This upper plate of a driverless tugger's body carries hitches, mast and drive unit. Datum: its middle, upper face; y toward the tail, in mm.

- It joins steel side panels, 455 apart and 924 long, and the battery well's two bulkheads, which meet its underside at y −62 and 290.
- Hitches: M8 screws at x ±70, y ±392 and ±450. Worst tow 500 N, 173 below the face; slings round both hitches also hoist the vehicle, 150 kg.
- Mast: M8 screws on a 70 circle at 45°, 66 N m, with a 34 cable way inside.
- Drive unit: flush M8 screws from above at (±71, −290) and (±113, −190), up to 1,130 N upward, and 660 N of drive at the floor, 286 below the face. Bolt tips stand 3 proud at (±56, −358) and (±56, −202). Guide rails at (±113, −280) rise to 1 below the plate.
- Reach from above: drivers at y −104, battery 350 × 167 at y 118 to 286, terminals at y 310 to 365.
- Deck: M4 at x ±208, y −450, −320, −100, −16, 16, 340, 371 and 450. Bar rests: M6 at (±201, ±188). End covers: M4 bolts through (±130, ±436).
- 200 a year, indoors.

The plate has to hold threads, carry the hitches and still leave wide openings. I make it of 8 mm S235, so an M8 screw gets one diameter of thread without nuts underneath. The pull tips a hitch with 500 × 0.173 = 86 N m; over screw rows 58 mm apart that is 1.5 kN on two screws, which such threads hold easily. Hoisting pulls each hitch up with 150 × 9.81 / 2 = 736 N, which is less even if one row took it all. The drives' 660 N act 278 mm below the plate's underside and tip their unit with 660 × 0.278 = 183 N m; over screw rows 100 mm apart that is 1.8 kN on two screws, well within what M8 bears.

It is one laser-cut blank of 455 × 924 mm. Three openings 382 mm wide serve the drivers, batteries and terminals, and leave side rails of 36.5 mm for the deck's M4 screws. Two more of 100 × 150 mm lie over the guide rails, which would otherwise stop only 1 mm short of the plate. Four 10 mm holes take the bolt tips. The drive unit's holes are countersunk, so the deck lies flat over them.

Holes are drilled, sunk and tapped in a jig once the frame is welded, because welding would move them. Powder coat follows, with the threads masked.

The part in build123d (millimetres):

```python
"""Top frame. Carries the hitches, the mast and the drive unit. The mast's plug passes through the hole in its middle"""

import math
from build123d import *

HALF_W = 230
WALL_T = 2.5
PLATE_T = 8
INNER_X = HALF_W - WALL_T
FRAME_Y = 462
DECK_Y = 466
DECK_SCREW_X, DECK_SCREW_Y = 208, (-450, -320, -100, -16, 16, 340, 371, 450)
RAIL_X = 191  # inner edge of the top frame's side rails
SCOOP_SCREW_X = 130
SCOOP_SCREW_Y = 436
REST_X = 201
WELL_FROM = -62
WELL_TO = 290
TRUNK_HOLE = 34
UNIT_Y = -280
SPRING_X = 56
SPRING_Y = 78
SEATS = [(x, y) for x in (-SPRING_X, SPRING_X) for y in (-SPRING_Y, SPRING_Y)]
GUIDE_X = 113
UNIT_SCREWS = [(side * x, y) for side in (-1, 1) for x, y in ((71, -10), (GUIDE_X, 90))]
HINGE_Y = 410
HITCH_SCREWS = [(x, y) for x in (-70, 70) for y in (-18, 40)]
BAR_Y = 222
REST_Y = HINGE_Y - BAR_Y
FLANGE_PCD = 70
DOWN = (0, 0, -1)
ON = (Align.CENTER, Align.CENTER, Align.MIN)
CLEAR = {3: 3.4, 4: 4.5, 5: 5.5, 6: 6.6, 8: 9}


def circle_of(pcd, count, start=0):
    return [(pcd / 2 * math.cos(a), pcd / 2 * math.sin(a)) for a in (math.radians(start + 360 * k / count) for k in range(count))]


def holes(mouths, way, d, depth, sink=0):
    """Holes from each mouth along way, countersunk at 90 degrees to the diameter sink."""
    with Locations(*[Plane(mouth, z_dir=way) for mouth in mouths]):
        Cylinder(d / 2, depth, align=ON, mode=Mode.SUBTRACT)
        if sink:
            Cone(sink / 2, d / 2, (sink - d) / 2, align=ON, mode=Mode.SUBTRACT)


def both(size):
    return -size, size


def deck_screws(y_from=-DECK_Y, y_to=DECK_Y):
    return [(x, y) for y in DECK_SCREW_Y if y_from < y < y_to for x in both(DECK_SCREW_X)]


def hitch_screws(end):
    return [(x, end * (HINGE_Y + y)) for x, y in HITCH_SCREWS]


def rest_screws(end):
    return [(x, end * REST_Y) for x in both(REST_X)]


def scoop_screws(end):
    return [(x, end * SCOOP_SCREW_Y) for x in both(SCOOP_SCREW_X)]


with BuildPart() as frame:
    with BuildSketch():
        Rectangle(2 * INNER_X, 2 * FRAME_Y)
        for y_from, y_to in ((-170, WELL_FROM - 12), (54, WELL_TO - 4), (WELL_TO + 14, 372)):  # over the drivers, the batteries and the DIN rail
            with Locations((0, (y_from + y_to) / 2)):
                RectangleRounded(2 * RAIL_X, y_to - y_from, 8, mode=Mode.SUBTRACT)
        with Locations(*[(x, -335) for x in both(RAIL_X - 50)]):  # the suspension's rails rise toward these
            RectangleRounded(100, 150, 8, mode=Mode.SUBTRACT)
        with Locations((0, UNIT_Y)):
            Circle(55, mode=Mode.SUBTRACT)
        Circle(TRUNK_HOLE / 2, mode=Mode.SUBTRACT)
    extrude(amount=-PLATE_T)
    holes(deck_screws(), DOWN, 4, PLATE_T)
    holes(rest_screws(1) + rest_screws(-1), DOWN, 6, PLATE_T)
    holes(hitch_screws(1) + hitch_screws(-1) + circle_of(FLANGE_PCD, 4, 45), DOWN, 8, PLATE_T)
    holes([(x, UNIT_Y + y) for x, y in UNIT_SCREWS], DOWN, CLEAR[8], PLATE_T, sink=17.92)
    holes([(x, UNIT_Y + y) for x, y in SEATS], DOWN, 10, PLATE_T)  # room for the tips of the spring bolts
    holes(scoop_screws(1) + scoop_screws(-1), DOWN, CLEAR[4], PLATE_T)

result = frame.part
```
